A small housing on the side of a robot's hand protects the cable behind the tool's socket. The datum is the 10 mm cable hole in the hand's flat side; x is to the right, z toward the tool.

- Two M3 threads in the hand at (0, 16) and (0, 29) mm hold it.
- A screw plug with a 17 mm head sits at (40, 3) and must stay free.
- The wrist's cover ends at z = -24.5.
- The socket's centre is at (-2, 42), in a lid with a flat gasket. Four M3 screws hold the lid: three at 30.5 mm from that centre, at 90°, 210° and 330°, and one 56 mm below it.
- The cable is 3.8 mm thick and bends to a 12 mm radius. It enters the socket 2.8 mm above the housing's open face.
- Plugs are pushed and pulled by hand; dust and drips.
- We need 60 a year.

Sixty small boxes don't repay a mould, so this one is milled from a 6061 block, tumbled and anodised black.

The outline is a 35 mm radius round the socket, tapering to a tail 38 mm wide over the cable hole. The taper is needed: straight sides would reach x = 33, but the plug's head begins at 31.5. The tail ends at z = -18, clear of the wrist's cover.

The wall is 8 mm thick, which lets the lid's threads sit in it and gives the gasket a broad face. The box is 24 mm deep with a 3 mm floor. A cable lying halfway up the 21 mm hollow has 10.5 + 2.8 = 13.3 mm to turn into the socket, just over its bend radius.

The two fixing screws go through the floor from inside, under the lid, beside a 10 mm hole for the cable's grommet.

The part in CadQuery (millimetres):

```python
"""Tool box. Houses the tool's connector, beside the hand.

The origin is on the wrist's pitch axis, not at the brief's datum: the cable hole is at x = -38, z = 114,
in the hand's flat side at y = -55. The box opens toward -y.
"""

import math
import cadquery as cq

PITCH = {3: 0.5, 4: 0.7, 5: 0.8, 6: 1}
CLEAR = {3: 3.4, 4: 4.5, 5: 5.5, 6: 6.6, 12: 13.5}
BLOCK = 55  # half width
BOX_AT, BOX_R, BOX_TAIL, BOX_TAIL_Z, BOX_DEEP = (-40, 156), 35, 19, 96, 24
BOX_WALL = 8
BOX_FLOOR = 3
BOX_SCREWS, BOX_HOLE, LID_CIRCLE = ((-38, 130), (-38, 143)), (-38, 114), 61


def steps(number, start=0):
    return [start + 360 * k / number for k in range(number)]


def polar(r, degrees):
    return r * math.cos(math.radians(degrees)), r * math.sin(math.radians(degrees))


def across(y, centre=(0, 0)):
    """The plane at y, square to a pitch axis and looking toward the cover."""
    return cq.Workplane("XZ", origin=(centre[0], y, centre[1]))


def tombstone(y, depth, radius, half, end, corner, centre=(0, 0)):
    """A circle whose tangents run to a straight end of twice half, at z = end below it; extruded toward -y."""
    angle = math.atan2(end, half) + math.acos(radius / math.hypot(half, end))
    x, z = polar(radius, math.degrees(angle))
    return (
        across(y, centre)
        .moveTo(x, z)
        .lineTo(half, end)
        .lineTo(-half, end)
        .lineTo(-x, z)
        .threePointArc((0, radius), (x, z))
        .close()
        .extrude(depth)
        .faces("<Z")
        .edges("|Y")
        .fillet(corner)
    )


def box_block(y, depth, inset=0):
    return tombstone(y, depth, BOX_R - inset, BOX_TAIL - inset, BOX_TAIL_Z - BOX_AT[1] + inset, 7, BOX_AT)


def tapped(body, size, depth):
    """A blind thread, with the tap drill three pitches deeper."""
    return body.cboreHole(size - PITCH[size], size, depth, depth + 3 * PITCH[size])


BOX_TOP = -BLOCK - BOX_DEEP
LID_SCREWS = [(BOX_AT[0] + x, BOX_AT[1] + z) for x, z in (polar(LID_CIRCLE / 2, a) for a in steps(3, 90))] + [(BOX_AT[0], BOX_TAIL_Z + BOX_WALL / 2)]

box = box_block(-BLOCK, BOX_DEEP).cut(box_block(-BLOCK - BOX_FLOOR, BOX_DEEP - BOX_FLOOR, BOX_WALL))
box = tapped(box.copyWorkplane(across(BOX_TOP)).pushPoints(LID_SCREWS), 3, 8)
box = (
    box.copyWorkplane(across(-BLOCK - BOX_FLOOR))
    .pushPoints(BOX_SCREWS)
    .hole(CLEAR[3], BOX_FLOOR)
    .pushPoints([BOX_HOLE])
    .hole(10, BOX_FLOOR)
)

result = box
```
